- Two small air cylinders drive one knee of a walking robot; this piece joins their rods to a single link.
- Rods: parallel, 30 mm apart, threaded 10-32 (4.83 mm). Each has 15.9 mm of thread and two nuts, 3.2 mm thick and 9.5 mm across flats.
- Link: its eye, 6 mm thick and 9 mm high, turns midway between the rods. It leans up to 7.5° each way.
- The eye's pivot is a hardened ground pin, 4 mm by 20 mm, which lies on the line through both rods.
- Thrust: 274 N in all, both directions.
- The rods must be adjustable, so that the pair shares its load.
- Quantity: two a year, used indoors.

I make it a flat bar of 7075-T6, milled to outline, 40.8 mm long and 8 mm thick. Two nuts and 8 mm of metal take 14.4 mm of the thread, which leaves 1.5 mm to set each rod. The rods pass through plain 5.1 mm holes and are clamped between their nuts, so each can be set before it is locked.

The middle swells to 19 mm round a window of 13 × 6.8 mm for the link's eye. The pivot pin is a press fit in a 3.97 mm reamed bore, with 6.6 mm of grip each side of the window. It goes in from one end, across the rod hole, so it must be fitted before the rods; the end is drilled 4.5 mm to let it through.

Half the thrust at each rod bends the middle with 137 N × 15 mm = 2.1 N m. The two 3 mm strips beside the window see 32 MPa.

The part in build123d (millimetres):

```python
"""Small crosshead."""

import math
from collections import namedtuple
from functools import cache
from build123d import *

CLEAR = {2.5: 2.7, 3: 3.4, 4: 4.5, 4.83: 5.1, 5: 5.5, 6: 6.6, 6.35: 6.6, 7.94: 8.2, 11.11: 11.3, 15.88: 16}
LINK_PIN = 4
TONGUE = 6
TONGUE_PLAY = 0.8
EYE_T = 8
EYE_WALL = 3
CROSSHEAD_WINDOW, CROSSHEAD_BLEND = 13, 2.2  # for the link's tongue
DOWEL_SEAT = 3.97
LONG_DOWEL = 20
Threads = namedtuple("Threads", "name d pitch")
UNF_10 = Threads("10-32", 4.83, 0.794)
TWIN = 30
UP = (Align.CENTER, Align.CENTER, Align.MIN)
DOWN = (Align.CENTER, Align.CENTER, Align.MAX)
Z = Vector(0, 0, 1)


def sin(angle):
    return math.sin(math.radians(angle))


def cos(angle):
    return math.cos(math.radians(angle))


def hole(at, out, d, depth, lead=0, far_lead=0):
    """A hole into the face that looks toward out, with lead-in chamfers."""
    mouth = Plane(at, z_dir=out)
    with Locations(mouth):
        Cylinder(d / 2, depth, align=DOWN, mode=Mode.SUBTRACT)
        if lead:
            Cone(d / 2, d / 2 + lead, lead, align=DOWN, mode=Mode.SUBTRACT)
    if far_lead:
        with Locations(mouth.offset(-depth)):
            Cone(d / 2 + far_lead, d / 2, far_lead, align=UP, mode=Mode.SUBTRACT)


def drilled(at, out, d, depth):
    """A blind hole that ends in the drill's point."""
    hole(at, out, d, depth)
    with Locations(Plane(at, z_dir=out).offset(-depth)):
        Cone(0, d / 2, d / 2 * cos(70) / sin(70), align=DOWN, mode=Mode.SUBTRACT)


def belt(a, ra, b, rb):
    """The outline round two circles."""
    a, b = Vector(a), Vector(b)
    way, lean = (b - a).normalized(), math.degrees(math.acos((ra - rb) / (b - a).length))
    left, right = way.rotate(Axis.Z, lean), way.rotate(Axis.Z, -lean)
    with BuildSketch() as outline:
        with BuildLine():
            Line(a + left * ra, b + left * rb)
            ThreePointArc(b + left * rb, b + way * rb, b + right * rb)
            Line(b + right * rb, a + right * ra)
            ThreePointArc(a + right * ra, a - way * ra, a + left * ra)
        make_face()
    return upright(outline.sketch)


def upright(sketch):
    face = sketch.faces()[0]
    return face if face.normal_at().Z > 0 else -face


def eye_radius(rod):
    return round(rod.d / 2 + EYE_WALL, 1)


def dowel_seat(twin):
    """How far to each side a crosshead is reamed."""
    return TWIN / 2 if twin == TWIN else LONG_DOWEL / 2


@cache
def make_crosshead(rod, twin):
    """The dowel is pressed in through one end."""
    r, end, seat = eye_radius(rod), twin / 2, dowel_seat(twin)
    with BuildPart() as crosshead:
        with BuildSketch(Plane.YZ):
            add([belt((0, 0), CROSSHEAD_WINDOW / 2 + EYE_WALL, (0, side * end), r) for side in (1, -1)])
            RectangleRounded(CROSSHEAD_WINDOW, TONGUE + TONGUE_PLAY, CROSSHEAD_BLEND, mode=Mode.SUBTRACT)
            with GridLocations(0, twin, 1, 2):
                Circle(CLEAR[rod.d] / 2, mode=Mode.SUBTRACT)  # for 10-32, 1/4-28 or 5/16-24
        extrude(amount=EYE_T / 2, both=True)
        hole((0, 0, seat), Z, DOWEL_SEAT, 2 * seat)
        for side in (1,) if twin == TWIN else (1, -1):
            drilled((0, 0, side * (end + r)), Z * side, CLEAR[LINK_PIN], end + r - seat)
    return crosshead.part


result = make_crosshead(UNF_10, TWIN)
```
